Left-hand propeller for an ROV's ducted thruster: seen from the outlet it turns anticlockwise to drive ahead, and it must work nearly as well in reverse. Aim for 15 N at 4,150 rpm with no more than 0.12 N m.

Distances are from the face of the seal housing, towards the outlet. A 5 mm stainless shaft ends at 20 mm, with an M2.5 thread in its end. A drive pin, 2 mm thick and 10 long, crosses it at 2 mm. The duct round it narrows from 62.6 to 61 mm inside and ends at 29 mm.

It runs in sea water with silt, weed and grit, so it mustn't corrode against the shaft. We need 200 a year; a right-hand twin will be made in the same number.

Twisted blades with fine edges are slow to mill from solid, and 200 a year pay for a small wax die. So it is investment cast in A356, stiffer and harder to chip than plastic.

It is 57 mm across, about 2 mm short of the duct's wall, so that grit passes. The pitch is 45 mm, chosen to use up the torque at 4,150 rpm; the thrust is still to be tested. Three blades each spread over 93 degrees at the hub and narrow towards the tip.

Because it reverses, each section is a lens with both edges alike, 0.4 mm thick. Measured along the axis, thickness falls from 3.5 mm at the root to 0.6 at the tip; square to the blade, the root is about 2.6 mm thick with its blend. Such edges don't fill in a mould, so the face is cast 0.8 mm thicker along the axis and milled down to a blend at the hub.

The 10 mm hub has a 5.1 mm bore, with room for an insulating coat against the steel shaft. A slot in its end takes the pin, and a recess sinks the screw's head. Pin and screw are steel too and touch the shaft, so the coat must also cover the slot, the seat on the shaft's end, and the screw's hole and recess, which all have room for it. Once the screw is tight, a meter must show no contact between hub and shaft.

The part in CadQuery (millimetres):

```python
"""Left propeller. z runs towards the outlet, and the seal housing's face lies at z = 21."""

import cadquery as cq
from math import cos, radians, sin, tan

SIDES = (-1, 1)  # the blade's back, then its face
CLEAR = {2: 2.2, 2.5: 2.7, 3: 3.4, 5: 5.5}  # clearance holes
SHAFT_TO = 41
PIN_Z = 23
PIN_D = 2
HUB_D, HUB_FROM, HUB_TO, HUB_SCREW_Z = 10, 21.7, 46, 43.2
HUB_BORE = 5.1  # with room for the coat that insulates it from the shaft
PROP_PITCH = 45  # meant to take 0.12 N m at 4,150 rpm
PROP_R, PROP_RAKE, BLADE_Z, BLADES, FIRST_BLADE_AT = 28.5, 10, 43.8, 3, -20
BLADE_SWEEP, BLADE_FULLNESS = 93, 3.2  # degrees from edge to edge at the hub, and the power by which they fall to the tip
BLADE_ROOT_R, BLADE_ROOT_T, BLADE_TIP_T, BLADE_EDGE_T, BLADE_CORNER = 4.5, 3.5, 0.6, 0.4, 1.5
BLADE_STOCK, BLADE_BLEND_R = 0.8, 5.5  # cast onto the face so that the edges fill, and milled off down to a blend at the hub
BLADE_CUTS, BLADE_CORNER_AT = (0, 6, 14, 26, 40, 54, 66, 76, 83, 88, 90.5, 92), 3  # degrees from the trailing edge


def polar(radius, angle):
    return radius * cos(radians(angle)), radius * sin(radians(angle))


def bore(d, z, depth):
    """A flat-bottomed hole's tool, from z down."""
    return cq.Workplane("XY", origin=(0, 0, z)).circle(d / 2).extrude(-depth)


def recess(d, z, height):
    """The tool of a pocket whose floor is at z."""
    return cq.Workplane("XY", origin=(0, 0, z)).circle(d / 2).extrude(height)


def blade_height(radius, angle):
    """The blade's middle surface: a raked helicoid that falls from the trailing edge."""
    return BLADE_Z - PROP_PITCH * angle / 360 + (radius - HUB_D / 2) * tan(radians(PROP_RAKE))


def blade_sweep(radius):
    """Degrees from the trailing edge to the leading edge."""
    return BLADE_SWEEP * (1 - (radius / PROP_R) ** BLADE_FULLNESS)


def blade_reach(angle):
    """The radius of the leading edge."""
    return PROP_R * (1 - angle / BLADE_SWEEP) ** (1 / BLADE_FULLNESS)


def blade_skin(side, radius, angle, cast=False):
    """Height of the back (side -1) or the face (1). At each radius the section is a lens with two fine edges, since the thruster works both ways."""
    chord = angle / blade_sweep(radius) if angle else 0
    greatest = BLADE_ROOT_T + (BLADE_TIP_T - BLADE_ROOT_T) * (radius - BLADE_ROOT_R) / (PROP_R - BLADE_ROOT_R)
    thickness = BLADE_EDGE_T + (greatest - BLADE_EDGE_T) * 4 * chord * (1 - chord)
    stock = BLADE_STOCK * max(1 if cast else 0, (BLADE_BLEND_R / radius) ** 4)
    return blade_height(radius, angle) + side * thickness / 2 + stock * (side > 0)


cast = False

sections = []
for angle in BLADE_CUTS:
    radii = [BLADE_ROOT_R + (blade_reach(angle) - BLADE_ROOT_R) * (1 - cos(radians(step))) / 2 for step in range(0, 181, 18)]
    back, face = ([(r, blade_skin(s, r, angle, cast)) for r in radii] for s in SIDES)
    plane = cq.Plane(origin=(0, 0, 0), xDir=(*polar(1, angle), 0), normal=(*polar(1, angle - 90), 0))
    sections.append(
        cq.Workplane(plane)
        .spline(back)
        .lineTo(*face[-1])
        .spline(face[::-1])
        .close()
        .val()
    )

corner = (
    cq.Workplane("XY", origin=(*polar(blade_reach(BLADE_CORNER_AT) - BLADE_CORNER, BLADE_CORNER_AT), 0))
    .moveTo(BLADE_CORNER, 0)
    .lineTo(2 * BLADE_CORNER, 0)
    .lineTo(2 * BLADE_CORNER, -2 * BLADE_CORNER)
    .lineTo(0, -2 * BLADE_CORNER)
    .lineTo(0, -BLADE_CORNER)
    .threePointArc(polar(BLADE_CORNER, -45), (BLADE_CORNER, 0))
    .close()
    .extrude(2 * BLADE_Z)
)
blade = cq.Workplane(obj=cq.Solid.makeLoft(sections)).cut(corner)

propeller = (
    cq.Workplane("XY", origin=(0, 0, HUB_FROM))
    .circle(HUB_D / 2)
    .extrude(HUB_TO - HUB_FROM)
    .faces(">Z")
    .edges()
    .fillet(0.5)
)
for i in range(BLADES):
    propeller = propeller.union(blade.rotate((0, 0, 0), (0, 0, 1), FIRST_BLADE_AT + i * 360 / BLADES))

pin_slot = (  # slot for the drive pin
    cq.Workplane("XY", origin=(0, 0, PIN_Z + PIN_D / 2 + 0.4))
    .rect(HUB_D, PIN_D + 0.4)
    .extrude(-5)
)
propeller = (
    propeller.cut(bore(HUB_BORE, SHAFT_TO, SHAFT_TO))
    .cut(recess(CLEAR[2.5], SHAFT_TO, HUB_TO))
    .cut(recess(5, HUB_SCREW_Z, HUB_TO))
    .cut(pin_slot)
)

result = propeller
```
